- Job: turn the tail of a solar toy from a crown wheel whose axis crosses the tail's axis at a right angle. Distances run along the tail from that crossing.
- Crown wheel: 22 face teeth between 8.5 and 10.1 mm, cut to roll with an 8-tooth pinion of module 0.8, 20°, profile shift 0.5. Their root plane lies 4.5 mm from the tail's axis.
- Tail: its end is a 2.2 mm pin with a flat 0.7 mm from the axis, from 6.7 to 10.7 mm. The pinion is pushed on by a child and must stay.
- Room: a fixed rib begins at 10.9 mm; the crown wheel's centre fills everything up to 4.5 mm.
- Motion: about 230 rpm, with only friction to overcome. A finger on the tail can put 50 N mm through the teeth if the drive is locked.
- Quantity: 50,000 a year.

The crown wheel settles the tooth form, so my choices are length, grip and material. Acetal runs dry and quietly at this speed, and a mould gives eight small teeth at no extra cost.

The teeth run from 7.3 to 10.7 mm. That covers the crown's teeth with more than 0.5 mm to spare at either end, so endwise play doesn't matter, and leaves 0.2 mm to the rib. The tip radius of 4.3 mm clears the crown's root plane by 0.2 mm.

A plain boss 0.6 mm long on the inner end brings the bore up to the full 4 mm of the tail's pin. The flat carries the torque. Three narrow faces, 0.08 mm tight, hold the pinion endwise and crush easily under a child's push; a lead-in at the mouth starts it straight.

At 50 N mm one tooth takes 50 / 3.2 = 16 N, a case to test with the drive locked.

The model, in build123d:

```python
"""Tail pinion. Z runs outward along the tail; z = 0 is the inner end of the teeth, 7.3 mm from the crossing of the axes."""

from math import acos, cos, degrees, pi, radians, sin, tan
from build123d import *

DRAFT = 0.7
SLOPE = tan(radians(DRAFT))
TIGHT = 0.08
CRUSH_RIBS = 3
RELIEF = 0.06
PLAY = 0.2
LEAD_IN = 0.3
BOSS_D = 4.2
TAIL_RIB_AT = 10.9
PRESSURE_ANGLE, BACKLASH = 20, 0.04
PINION = (0.8, 8, 0.5, 4.3, 2.4)
TAIL_PINION_FACE = (7.3, TAIL_RIB_AT - PLAY)
TAIL_END_D = 2.2
TAIL_END_LENGTH = 4
TAIL_FLAT = 0.7


def polar(radius, angle, origin=(0, 0)):
    return origin[0] + radius * cos(radians(angle)), origin[1] + radius * sin(radians(angle))


def turned(steps, at=(0, 0), mode=Mode.ADD):
    """A round feature from its (diameter, level) steps."""
    with BuildSketch(Plane(origin=(*at, 0), x_dir=(1, 0, 0), z_dir=(0, -1, 0))) as section:
        Polygon((0, steps[0][1]), *[(d / 2, level) for d, level in steps], (0, steps[-1][1]), align=None)
    return revolve(section.sketch, Axis((*at, 0), (0, 0, 1)), mode=mode)


def boss(at, d, root, end, mode=Mode.ADD):
    """A drafted post, d across at its end."""
    return turned([(d + 2 * SLOPE * abs(end - root), root), (d, end)], at, mode)


def fluted(d, level, at=(0, 0), angle=0, tight=TIGHT):
    """The section of a hole that grips a pin of diameter d on three narrow flats, so that these crush and the hub is hardly stretched."""
    with BuildSketch(Plane.XY.offset(level)) as sketch:
        with Locations(at):
            RegularPolygon((d + RELIEF) / 2, 12, major_radius=False)
            RegularPolygon((d - tight) / 2, CRUSH_RIBS, major_radius=False, rotation=angle, mode=Mode.INTERSECT)
    return sketch.sketch


def tooth_angle(gear, radius):
    """Half the angle that an involute tooth fills at this radius."""
    module, teeth, shift, *_ = gear
    pitch, alpha = module * teeth / 2, radians(PRESSURE_ANGLE)
    beta = acos(min(pitch * cos(alpha) / radius, 1))
    return (module * (pi / 2 + 2 * shift * tan(alpha)) - BACKLASH) / (2 * pitch) + tan(alpha) - alpha - tan(beta) + beta


def toothed(gear, level, grow=0.0):
    """The outline of a spur gear, with a tooth on +X."""
    module, teeth, _, tip, root = gear
    foot = max(module * teeth / 2 * cos(radians(PRESSURE_ANGLE)), root)
    flank = [(r + grow * (r == tip or r == root), degrees(tooth_angle(gear, r) + grow / r)) for r in (root, foot, (foot + tip) / 2, tip)]
    with BuildSketch(Plane.XY.offset(level)) as sketch:
        with BuildLine():
            for k in range(teeth):
                rise, fall, following = ([polar(r, 360 * n / teeth + way * a) for r, a in flank] for n, way in ((k, -1), (k, 1), (k + 1, -1)))
                for points in (rise, fall):
                    ThreePointArc(*points[1:])
                    if foot > root:
                        Line(*points[:2])
                Line(rise[3], fall[3])
                Line(fall[0], following[0])
        make_face()
    return sketch.sketch


def spur(gear, start, end):
    extrude(toothed(gear, start), end - start, dir=(0, 0, 1))


length = TAIL_PINION_FACE[1] - TAIL_PINION_FACE[0]
with BuildPart() as part:
    spur(PINION, 0, length)
    boss((0, 0), BOSS_D, 0, length - TAIL_END_LENGTH)
    with BuildSketch():
        add(fluted(TAIL_END_D, 0, angle=90))
        with Locations((0, TAIL_FLAT + TAIL_END_D / 2)):
            Rectangle(TAIL_END_D, TAIL_END_D, mode=Mode.SUBTRACT)
    extrude(amount=length, both=True, mode=Mode.SUBTRACT)
    turned([(TAIL_END_D + LEAD_IN, length), (2 * TAIL_FLAT - PLAY, length - 2 * LEAD_IN)], mode=Mode.SUBTRACT)

result = part.part
```
